In a volumetric doser for dry foods, a flat steel disc of 230 mm diameter turns about an upright axis, with a hopper above it. Design the fixed plate between them: it carries the hopper and about 150 N in all, and keeps food from spilling over the disc's rim. From the disc's axis, two 50 mm round columns stand at (±225, -62) mm; the plate slides on them and is locked by hand with M8 knobs from their outer sides. Three M12 spindles at (±235, 15) and (120, -150) set its gap over the disc to 0.4 mm. The hopper's flat lip has a 216 mm mouth and four M5 screws on a radius of 118 mm, on the diagonals. Make 36 a year.

The mouth is 216 mm, the same as the hopper's, so no ledge holds food back. The plate then laps the 230 mm disc by 7 mm all round, and at a gap of 0.4 mm that lap is the seal.

The outline is a 310 mm disc with a 90 mm eye round each column and ears for the spindles. The column bores are 50.4 mm, loose enough for the spindles to level the plate. The load's centre lies inside the spindles' triangle, so all three stay loaded.

Twelve millimetres of aluminium gives the M12 spindles almost seven turns of thread, and leaves 2 mm above and below the M8 knob threads, which run in from the edge through about 20 mm of metal. The outline and large holes are laser-cut; the threads are drilled and tapped in a jig. The food meets little more than the mouth's edge, so bare 6061 is acceptable.

The part in CadQuery (millimetres):

```python
"""Hopper floor. Its rim laps over the cup disc."""

from math import cos, radians, sin
import cadquery as cq


def polar(r, angle, centre=(0, 0)):
    return centre[0] + r * cos(radians(angle)), centre[1] + r * sin(radians(angle))


SIDES = (-1, 1)
TABLE_T = 12
UPRIGHT_D = 50
UPRIGHTS = [(-225, -62), (225, -62)]
EYE_D = 90
SPINDLES = [(-235, 15), (235, 15), (120, -150)]
DEAD_D = 300
HOPPER_MOUTH = 108
HOPPER_BOLTS = [polar(118, a) for a in (45, 135, 225, 315)]


def rect(x0, x1, y0, y1, r):
    return (
        cq.Workplane("XY")
        .center((x0 + x1) / 2, (y0 + y1) / 2)
        .rect(x1 - x0, y1 - y0)
        .extrude(TABLE_T)
        .edges("|Z")
        .fillet(r)
    )


def spindle_ear():
    x, y = SPINDLES[2]
    return rect(x - 20, x + 20, y - 20, UPRIGHTS[0][1], 10)


def upright_eyes():
    return (
        cq.Workplane("XY")
        .center(0, UPRIGHTS[0][1])
        .slot2D(UPRIGHTS[1][0] - UPRIGHTS[0][0] + EYE_D, EYE_D)
        .extrude(TABLE_T)
    )


p = (
    cq.Workplane("XY")
    .circle((DEAD_D + 10) / 2)
    .extrude(TABLE_T)
    .union(upright_eyes())
    .union(rect(SPINDLES[0][0] - 20, SPINDLES[1][0] + 20, UPRIGHTS[0][1], SPINDLES[0][1] + 20, 10))
    .union(spindle_ear())
)

p = (
    p.faces(">Z")
    .workplane(origin=(0, 0, 0))
    .hole(2 * HOPPER_MOUTH)
    .pushPoints(UPRIGHTS)
    .hole(UPRIGHT_D + 0.4)
    .pushPoints(SPINDLES)
    .hole(12)
    .pushPoints(HOPPER_BOLTS)
    .hole(5)
)

# knob threads
for s, (x, y) in zip(SIDES, UPRIGHTS):
    p = p.cut(
        cq.Workplane("YZ", origin=(x + s * EYE_D / 2, y, TABLE_T / 2))
        .circle(8 / 2)
        .extrude(-s * EYE_D / 2)
    )

result = p
```
